This is the pivot of a lift-off hinge on a benchtop oven's door. There are two hinges, one above the other and 374 mm apart, so we need 1,200 pins a year.

Measured from the hinge's mid-height:

- Lower knuckle, on the cabinet: bore 6 mm, outside 10 mm, from 0.5 to 33 mm down. The pin must stay in it when the door is lifted off.
- Upper knuckle, on the door: the same sizes, from 0.5 to 33 mm up. It turns freely through 165° and is dropped on from above by hand.
- The 1 mm between the knuckles must carry the door's weight, so that the knuckles don't rub on each other.

The door weighs an estimated 6.3 kg, with its centre 227 mm from the pin. Seal springs push each hinge with another 28 N, at right angles to the sag. Nothing may stand out of the knuckles, at the ends or round the side. Indoor use, wiped with alcohol.

The pin has to be fast in one knuckle and free in the other, and carry the door between them. I turn it from stainless 303, which machines well and needs no plating that the turning knuckle would wear off.

The lower half is knurled to 6.08 mm, 0.08 mm over the bore, so it presses in and stays. The upper half is 5.8 mm and turns with 0.2 mm of play.

Between them is a collar 1 mm thick and 9.5 mm in diameter, just inside the 10 mm knuckles. It carries its share of the door's 62 N.

Sag gives 62 × 227 / 374 = 38 N sideways, and with the springs' 28 N the pin sees 47 N. Even if all of it acted at the tip, 31.5 mm above the collar, the 5.8 mm section would bear 47 × 31.5 / 19.2 mm³ = 77 MPa, which 303 stands.

At 64 mm long, the pin ends 1 mm inside each knuckle. Both ends taper over 1.5 mm: one starts the press fit, the other finds the door's knuckle.

The part in build123d (millimetres):

```python
"""Hinge pin. Knurled into the lower knuckle; the upper one turns on it and rests on the collar."""

from build123d import *

LEAF_T = 2
LEAF_H = 66
HINGE_PIN, COLLAR, PIN_L = 6, 1, LEAF_H - 2
PIN_KNURL_D, PIN_PLAY, PIN_TAPER = HINGE_PIN + 0.08, 0.2, 1.5
KNUCKLE_R = HINGE_PIN / 2 + LEAF_T


def outline(points):
    """A polygon; a third number rounds that corner."""
    with BuildSketch() as sketch:
        Polygon(*[p[:2] for p in points], align=None)
        for x, y, radius in (p for p in points if len(p) == 3):
            fillet(sketch.vertices().sort_by_distance((x, y, 0))[0], radius)
    return sketch.sketch


def turned(profile, mode=Mode.ADD):
    """Revolves an outline of (radius, z) about Z."""
    revolve(Plane.XZ * outline(profile), Axis.Z, mode=mode)


tight, free, collar, end = PIN_KNURL_D / 2, (HINGE_PIN - PIN_PLAY) / 2, COLLAR / 2, PIN_L / 2
with BuildPart() as part:
    turned([(0, -end), (tight - 0.5, -end), (tight, PIN_TAPER - end), (tight, -collar), (KNUCKLE_R - 0.25, -collar), (KNUCKLE_R - 0.25, collar),
            (free, collar), (free, end - PIN_TAPER), (free - 0.8, end), (0, end)])

result = part.part
```
